In a hand tube bender, a sprung plunger in the lever's head pushes a toothed bar forward. Datum: the lever's pin, 5.2 mm in diameter, which crosses the plunger's bore.

- Bore: 10 mm diameter, from 11.5 mm above the pin to 16 mm below it, square to the pin and through its axis.
- Bar: 10 mm wide, underside 12.5 mm above the pin. Saw teeth, 2.5 mm pitch, 1.2 mm deep, with steep flanks and 30 degree ramps.
- The lever drives from 15 degrees open to 2 degrees past closed. On the way back the plunger must click over the teeth.
- At 36 degrees open it must stand clear of the bar by itself.
- Spring: 5.5 mm outside, standing 20 mm below the pin and 13.4 mm long when fitted.
- Load: 3 kN on the tip. Greased; 260,000 strokes. 4,000 a year.

The pin already crosses the bore, so I let it limit the plunger too. An oblong hole, 5.4 mm wide with 3 mm of stroke, stops the tip 14.2 mm from the pin. At 36 degrees the tip reaches 14.2 x cos 36° = 11.5 mm, 1 mm below the bar. Fully pressed in, the foot stays just off the bore's floor.

The body is 9.94 mm in diameter and 27 mm long, turned from 42CrMo4, milled, hardened and ground. The driving face is a flat on the bore's axis, 5 mm high with a 1 mm radius at its root. The tip has a 0.6 mm land and falls away behind at 45 degrees, steeper than the ramps it slides over. It enters a tooth by about 0.87 mm, so 3 kN presses with some 350 MPa; hence the hardening.

A pocket in the foot, 6 mm wide and 7 mm deep, houses the spring's upper end.

The part in OpenSCAD (millimetres):

```openscad
// Drive pawl. Its tip lies at the origin, and pushes toward -x.

$fn = 96;

PIN_HOLE = 5.4;
PAWL_D = 9.94;
PAWL_L = 27;
PAWL_STEP = 5;
PAWL_LAND = 0.6;
PAWL_SLOPE = 45;
PAWL_ROOT_R = 1;
PAWL_REACH = 14.2;
PAWL_STROKE = 3;
PAWL_POCKET = 7;
PAWL_POCKET_D = 6;
PAWL_CHAMFER = 0.5;

eps = 0.01;
radius = PAWL_D / 2;

module pawl() {
    difference() {
        rotate_extrude()
            polygon([
                [0, -PAWL_L],
                [radius - PAWL_CHAMFER, -PAWL_L],
                [radius, PAWL_CHAMFER - PAWL_L],
                [radius, 0],
                [0, 0]
            ]);
        translate([0, 0, -PAWL_L - eps])
            cylinder(d = PAWL_POCKET_D, h = PAWL_POCKET + eps);
    }
}

// Extrudes an x-z profile both ways along y.
module across() {
    rotate([90, 0, 0])
        linear_extrude(2 * PAWL_D, center = true)
            children();
}

module step() {
    across() hull() {
        translate([-PAWL_ROOT_R, PAWL_ROOT_R - PAWL_STEP])
            circle(PAWL_ROOT_R);
        translate([-PAWL_D, -PAWL_STEP])
            square([PAWL_D - PAWL_ROOT_R, PAWL_STEP + eps]);
        translate([-PAWL_D, PAWL_ROOT_R - PAWL_STEP])
            square([PAWL_D, PAWL_STEP - PAWL_ROOT_R + eps]);
    }
}

module slope() {
    across() polygon([
        [PAWL_LAND - eps / tan(PAWL_SLOPE), eps],
        [PAWL_LAND + PAWL_D, -PAWL_D * tan(PAWL_SLOPE)],
        [PAWL_LAND + PAWL_D, eps]
    ]);
}

module slot() {
    across() hull()
        for (z = [0, PAWL_STROKE])
            translate([0, z - PAWL_REACH])
                circle(d = PIN_HOLE);
}

difference() {
    pawl();
    step();
    slope();
    slot();
}
```
